A camera is screwed onto a turning metal table by one central 1/4-20 stud. This part stops it from working loose as the table starts and stops.

- Table: flat, painted, usable to a radius of 42.4 mm from the stud's axis.
- Camera: flat plastic underside, 1 mm above the table when screwed down, with four flush screw heads at a radius of 39.7 mm. Round the stud, a metal boss stands 0.9 mm below the underside, so the rubber can be squeezed by 0.1 mm at most.
- The camera's own rubber foot fills the radii from 29 to 37 mm. Electrical contacts lie inside that.
- Torque to hold: 0.2 N·m in either direction, the motor's peak.
- It stays on the table when the camera is taken off, and must survive thousands of changes, indoors at 0 to 40 °C.
- 30,000 a year.

Friction holds best at a large radius, so the pad is a ring as far out as the table allows: radii 37.5 to 42 mm. That leaves 0.5 mm to the camera's foot and 0.4 mm to the end of the flat.

At a mean radius of 40 mm, 0.2 N·m needs only 5 N of friction. With a coefficient of 0.5, a 10 N share of the screw's pull is enough.

The thickness is 1 mm, the same as the foot's, so the camera still sits level. 10 N squeezes the pad by less than 0.01 mm, well short of the 0.1 mm that the boss allows. Rubber sheet varies by 0.1 mm or more, so the thicker of the two rings takes most of the pull. Either one holds: the foot alone, at a mean radius of 33 mm, needs 6 N of friction, or a pull of 12 N. But if both were thinner than 0.9 mm, the boss would take all the pull and neither would grip. The pad's sheet must therefore measure 0.95 to 1.15 mm with its adhesive: even the thinnest then has 0.05 mm to squeeze before the boss lands, and 10 N takes less than 0.01 mm. Silicone grips painted metal and plastic.

A plain ring of constant thickness needs no mould. It is cut from adhesive sheet on a steel-rule die, and the adhesive keeps it on the table.

CAD program (build123d, mm):

```python
"""Platter pad. Keeps the camera from unscrewing"""

import functools
import math
from build123d import *

PAD = 1  # rubber sheet


def slope(degrees):
    return math.tan(math.radians(degrees))


def polar(radius, degrees):
    return radius * math.cos(math.radians(degrees)), radius * math.sin(math.radians(degrees))


def turned(*points, mode=Mode.ADD, plane=Plane.XY, start=0, arc=360):
    """Revolves (radius, z) points about the plane's normal."""
    corners = [plane.from_local_coords((*polar(r, start), z)) for r, z in points]
    return revolve(Face(Wire.make_polygon(corners)), Axis(plane.origin, plane.z_dir), arc, mode=mode)


def ring(inner, outer, root, tip, draft=0, **words):
    """An annular wall between two radii, which hold at its tip."""
    more = abs(tip - root) * slope(draft)
    return turned((inner, tip), (outer, tip), (outer + more, root), (max(inner - more, 0), root), **words)


@functools.cache
def make_ring(bore, outside, height):
    with BuildPart() as plain:
        ring(bore / 2, outside / 2, 0, height)
    return plain.part


PLATTER_PAD = (37.5, 42)

result = make_ring(2 * PLATTER_PAD[0], 2 * PLATTER_PAD[1], PAD)
```
